- Three of these hold a brake's fixed end plate away from its magnet body, and so set the air gap.
- Between the two lie a friction disc of 3.00 ± 0.02 mm and an armature of 3.90 ± 0.01 mm. The gap left over must be between 0.05 and 0.2 mm.
- Each stands on a 43 mm circle round the shaft and is clamped by an M2.5 screw through its middle.
- The armature slides along them in open slots 5.15 mm wide.
- Load: 2 N m of brake torque in all, half from the armature and half from the end plate.
- They must carry little flux past the gap.
- 30,000 a year.

Length is the size that matters. 3.00 + 3.90 + 0.12 gives 7.02 mm, held to ±0.02 mm. With the other two tolerances the gap then lies between 0.07 and 0.17 mm, inside the limits. A turned sleeve, faced after parting off, reaches that accuracy.

Ordinary steel would lead flux round the gap and weaken the magnet. Stainless 303 is nearly non-magnetic, machines well and does not rust where the armature slides.

The outside is 5 mm, which gives the armature's slots 0.15 mm of play: free to slide, with little rattle. The bore is 2.7 mm for the M2.5 screw and leaves a wall of 1.15 mm. The load is light: 2 N m at a radius of 21.5 mm is 93 N, or 31 N on each spacer if they share it evenly.

The model, in CadQuery:

```python
"""Spacer."""

import cadquery as cq

STATOR_HOUSING_L = 68
BRAKE_L = 14.5
BRAKE_FLOOR = 20.5
BRAKE_GAP = 0.12
ARMATURE_T = 3.9
DISC_T = 3
SPACER_D = 5
SPACER_BORE = 2.7
BRAKE_HOUSING_Z = STATOR_HOUSING_L
POLE_Z = BRAKE_HOUSING_Z + BRAKE_FLOOR - BRAKE_L
ARMATURE_Z = POLE_Z - BRAKE_GAP - ARMATURE_T
DISC_Z = ARMATURE_Z - DISC_T
SPACER_L = POLE_Z - DISC_Z

sleeve = (
    cq.Workplane("XY")
    .circle(SPACER_D / 2)
    .circle(SPACER_BORE / 2)
    .extrude(SPACER_L)
)

result = sleeve
```
